Twelve protective earth leads of a slitting machine, 1.5 and 2.5 mm² with M5 ring lugs, come together in its electrical cabinet, and IEC 60204-1 asks for a separate screw for each. The bar that joins them is mounted upright on a 6 mm aluminium plate, which has holes for M5 at 91 above and below the bar's middle; the plate's own screws leave room up to 130 each way, and its edge is 10 from the bar's axis. The lugs are held by M5 cap screws 10 long, with heads 8.5 across, the mains breaker is 6 A, the room is dry, and the yearly need is 40.

Each lead gets its own M5 thread, twelve in a row at 14 spacing, which leaves 5.5 between neighbouring screw heads for the lugs. The two 5.5 mm fixing holes continue the same spacing at each end, and the bar comes to 196 long.

It is 12 mm square. The threads go right through, and a screw 10 long ends at least 2 short of the plate behind, so it clamps its lug and doesn't jack the bar off. At a threaded hole (12 − 5) × 12 = 84 mm² of brass remain, over thirty times the thickest lead.

I choose brass C360 because it conducts well, taps cleanly and doesn't rust under the lugs. The bar is sawn from square stock, drilled and tapped from one side, and tumbled to take off the burrs. It stays bare, as any coating would lie between lug and bar.

The part in FreeCAD (millimetres):

```python
"""Earth bar."""

import FreeCAD as App
import Part
from FreeCAD import Vector


def grid(us, vs):
    return [(u, v) for v in vs for u in us]


def both(size, middle=0):
    return (middle - size, middle + size)


CLEAR = {3: 3.4, 4: 4.5, 5: 5.5, 6: 6.6, 8: 9}
EARTH_BAR = (12, 196)
EARTH_WAYS, EARTH_FIXINGS = grid([0], range(-77, 78, 14)), grid([0], both(91))  # one screw for each protective conductor, IEC 60204-1


def holes(points, z, diameter, depth):
    return [Part.makeCylinder(diameter / 2, depth, Vector(x, y, z - depth)) for x, y in points]


side, length = EARTH_BAR
bar = Part.makeBox(side, length, side, Vector(-side / 2, -length / 2, 0))
bar = bar.cut(holes(EARTH_WAYS, side, 5, side))  # M5
bar = bar.cut(holes(EARTH_FIXINGS, side, CLEAR[5], side))

result = bar
Part.show(result)
```
